- Job: carries one bumper bolt at the end of a track on a competition robot. Four a year.
- Datum: heights from the floor, widths from the track's centre line.
- Mounts on the end face of an aluminium block, 70 mm wide and 25.4 mm high, centred at 106 mm. It has two M5 threads, 12 mm deep, at 12 mm either side of centre.
- Two side plates end flush with that face: 35 to 39 mm inboard and 35 to 40 mm outboard, both between 47 and 119 mm high.
- The bumper takes an M6 bolt on the centre line at 148 mm.
- Load at that bolt: 295 N steady push towards the robot, with knocks of up to 1,500 N.
- With the bumper off, nothing may stand more than 7 mm beyond the block's face, screw heads included.
- Used indoors; every gram counts.

The bumper bolt sits 29 mm above the top of the side plates' support, so a knock bends the strap there. I make it 78 mm wide, to bear on both plates, and 5 mm thick: 1,500 x 29/(78 x 5²/6) = 134 MPa, under half the yield of 6061-T6.

The 7 mm limit settles the screws. A button head of 2.75 mm on a 5 mm strap would stand 7.75 mm out. The two M5 holes are therefore countersunk to 11.2 mm, and the heads lie flush. The countersink goes 2.85 mm deep and leaves 2.15 mm of straight hole under it.

The outline, with 3 mm corners, and the 6.6 mm bumper hole are laser-cut; tumbling breaks the edges, then the screw holes are drilled and countersunk. The strap starts at 45 mm, just below where the plates' straight edges begin, and ends at 160 mm, 12 mm above the bumper bolt's centre. Nothing in the brief loads or uses a strap higher up, and every gram counts: one that ran on to 219 mm would take another 59 x 78 x 5 mm of aluminium, 62 g on top of this strap's 119 g.

The model, in CadQuery:

```python
"""End strap."""

import cadquery as cq

SIDES = (-1, 1)
M5_CLEAR = 5.5
M6_CLEAR = 6.6
HEAD_BOLT_Z = 106
PLATE = 4
BAY = 70
PLATE_CORNER = 3
END_SCREW_PITCH, M5_SINK = 24, 11.2  # ISO 10642 heads lie flush in the strap, within the 7 mm allowed beyond the block's face
STRAP = 5
STRAP_TOP = 160  # 12 mm above the bumper bolt's centre; nothing loads the strap higher up
END_STRAP_FOOT = 45
BUMPER_Z = 148

result = (
    cq.Workplane("XY")
    .moveTo(0, (END_STRAP_FOOT + STRAP_TOP) / 2)
    .rect(BAY + 2 * PLATE, STRAP_TOP - END_STRAP_FOOT)
    .extrude(STRAP)
    .edges("|Z")
    .fillet(PLATE_CORNER)
    .faces(">Z")
    .workplane(origin=(0, 0, STRAP))
    .pushPoints([(0, BUMPER_Z)])
    .hole(M6_CLEAR)
    .faces(">Z")
    .workplane(origin=(0, 0, STRAP))
    .pushPoints([(s * END_SCREW_PITCH / 2, HEAD_BOLT_Z) for s in SIDES])
    .cskHole(M5_CLEAR, M5_SINK, 90)
)
```
